Design the vented lid over one cell of a breaker. When it breaks a fault, gas at 10 bar pushes up and must escape upward; reckon 2.6 kN at each fixing.

Datum: the case's flat top, X from the cell's middle, Y from the case's front face. The top is 134 deep and the next lid is 126 away. M5 threads stand at X ±30, Y 6 and 128. A groove 4.6 wide and 5.2 deep runs round the cell through those four points, on a rectangle X ±53, Y 6 to 128 with corners of radius 4, broken for 13.6 at each thread.

The arc chute hangs from the lid: top face at Z 0, well X ±37, Y 17 to 117, pilots for 3.5 screws at X ±41.2, Y 17.5 and 116.5. We make 8,000 a year.

The lid is a pressure cover with holes in it, so stiffness comes first. I press it from SMC, whose glass fibres carry the bending and which insulates.

It is 124 × 133.5 and 17 high. Underneath, a room 68 × 92 and 8 deep lets the gas spread before it leaves by eighteen slots of 30 × 4.5. The bars between the slots are only about 4 wide but 9 deep, and span the room's full 68 between the side rails: the strip down the middle is no deeper than they are and spans 92 itself, so it hardly helps. At 10 bar they bend with about 50 MPa, reckoned with their ends free to turn, against 150 MPa or more that SMC bears in bending.

Round the edge the lid drops to an 8 mm flange for the M5 heads, with ribs left between the pockets to lead load to the screws. A lip 4.2 thick and 5 deep enters the groove, closes the joint to gas and ties the cell's walls together. It is broken at the screws. Strength at 10 bar needs a burst test.

CAD program (CadQuery, mm):

```python
"""Chute lid. The case's flat top, the brief's Z 0, lies at Z 360 here. Deep bars span between two rails, and ribs lead their load to the screws. Its lip shuts the joint with the case, and ties the cell's walls together."""

import cadquery as cq


def about(x, z, wide, high):
    return x - wide / 2, x + wide / 2, z - high / 2, z + high / 2


def grown(rect, by):
    return rect[0] - by, rect[1] + by, rect[2] - by, rect[3] + by


SHEET = 3.04
DRAFT = 1
CLEAR = {3: 3.4, 4: 4.5, 5: 5.5, 6: 6.6, 8: 9, 10: 11}
SIDES = (-1, 1)
TOP = 377
REAR_Y = 134
BASE_Z = 10
BASE_TOP = BASE_Z + SHEET
CELL_PITCH = 126
CASE_Z = (BASE_TOP, 360)
FRONT_WALL_Y = 12
REAR_WALL_Y = 122
CHUTE_Z = (256, CASE_Z[1])
LID_T, LID_FLANGE, PLENUM = 9, 8, (-34, 34, 21, 113)
PLENUM_HIGH, LID_SLOTS = TOP - CHUTE_Z[1] - LID_T, [about(s * 18, 42 + 8.5 * k, 30, 4.5) for s in SIDES for k in range(9)]
LID_LIP, LID_LIP_T, LID_LIP_HIGH = (-53, 53, FRONT_WALL_Y / 2, (REAR_WALL_Y + REAR_Y) / 2), 4.2, 5  # its middle line
CHUTE_SCREWS = [(s * 30, y) for y in LID_LIP[2:] for s in SIDES]  # 10 bar in the cell pull on each with 2.6 kN
CHUTE_LID_SCREWS = [(s * 41.2, y) for s in SIDES for y in (17.5, 116.5)]


def level(z=0):
    return cq.Workplane("XY", origin=(0, 0, z))


def rects(*spans, r):
    sketch = cq.Sketch()
    for left, right, bottom, top in spans:
        rounded = cq.Sketch().rect(right - left, top - bottom).vertices().fillet(r)
        sketch.push([((left + right) / 2, (bottom + top) / 2)]).face(rounded).reset()
    return sketch


def lid_lips():
    """Round a cell, on the line of the lid's screws, which stand in its gaps."""
    half = LID_LIP_T / 2
    return (
        rects(grown(LID_LIP, half), r=4 + half)
        .face(rects(grown(LID_LIP, -half), r=4 - half), mode="s")
        .push(CHUTE_SCREWS)
        .rect(14, 3 * half, mode="s")
        .reset()
    )


seat, top, sunk = level(CHUTE_Z[1]), level(TOP), CHUTE_Z[1] + LID_FLANGE - TOP
flange = level(CHUTE_Z[1] + LID_FLANGE)
bays = [about(x, y, wide, 23) for y in (0, REAR_Y) for x, wide in ((0, 38), *((x, 12) for x, _ in CHUTE_SCREWS[:2]))]
troughs = [about(s * 52, REAR_Y / 2, 10, REAR_Y - 10) for s in SIDES]
outline = rects((1 - CELL_PITCH / 2, CELL_PITCH / 2 - 1, 0.5, REAR_Y), r=3)

result = (
    seat.placeSketch(outline).extrude(TOP - CHUTE_Z[1], taper=DRAFT)
    .union(seat.placeSketch(lid_lips()).extrude(-LID_LIP_HIGH, taper=DRAFT))
    .cut(seat.placeSketch(rects(PLENUM, r=3)).extrude(PLENUM_HIGH, taper=2))
    .cut(top.placeSketch(rects(*LID_SLOTS, r=1)).extrude(-LID_T, taper=DRAFT))
    .cut(top.placeSketch(rects(*bays, *troughs, r=4)).extrude(sunk, taper=DRAFT))
    .cut(top.pushPoints(CHUTE_LID_SCREWS).circle(7.6 / 2).extrude(sunk, taper=DRAFT))
    .cut(flange.pushPoints(CHUTE_SCREWS).circle((CLEAR[5] + 0.3) / 2).extrude(-LID_FLANGE, taper=DRAFT))
    .cut(flange.pushPoints(CHUTE_LID_SCREWS).circle(4.2 / 2).extrude(-LID_FLANGE, taper=DRAFT))
)
```
